A three-belt conveyor has a driven shaft and an idler, and both are to be the same part. It turns between walls 362 mm apart; the datum is midway. Bearings with 20 mm bores sit from 148 to 179 mm out on each side. On the driven shaft a gear motor with a 20 mm hollow shaft takes one bearing's place, from −179 to −105 mm. Three 54 mm wide pulleys, also bored 20, are centred at −50, 22 and 94 mm, and need setting sideways when the belts are tracked. The motor gives 8 N m, 16 at its peak, at 115 rpm. The belts then pull across the shaft with about 1000 N in all. Air is dry and dusty. 200 a year.

All the bores are 20 mm, so the shaft is one plain diameter without shoulders: bar sawn to 356 mm and ground. That leaves 3 mm to each wall.

Pulleys that must be set sideways rule out keys at fixed places. I mill one flat, 1.5 deep and 292 long, for set screws. Pulleys and gear motor can be fixed anywhere along it, and a burr from a screw can't jam a bore. The last 32 mm at each end stay round for the bearings.

Bending decides the strength. Take all 1000 N in the middle of 326 mm between bearings, and count the shaft as only 18.5 thick because of the flat: 81,500 / 622 = 131 MPa. In fact three pulleys share the pull, so it is less. Stainless 304 needs no coating, which would spoil the ground fit.

The model, in FreeCAD:

```python
"""Belt shaft."""

import FreeCAD as App
import Part
from FreeCAD import Vector

SHAFT_D = 20
SHAFT_L = 356
SHAFT_FLAT = 1.5
SHAFT_END = 32

shaft = Part.makeCylinder(SHAFT_D / 2, SHAFT_L, Vector(0, 0, -SHAFT_L / 2))
flat = Part.makeBox(
    SHAFT_D / 2 + SHAFT_FLAT,
    2 * SHAFT_D,
    SHAFT_L - 2 * SHAFT_END,
    Vector(SHAFT_D / 2 - SHAFT_FLAT, -SHAFT_D, -SHAFT_L / 2 + SHAFT_END),
)
shaft = shaft.cut(flat)  # for the set screws

result = shaft
Part.show(result)
```
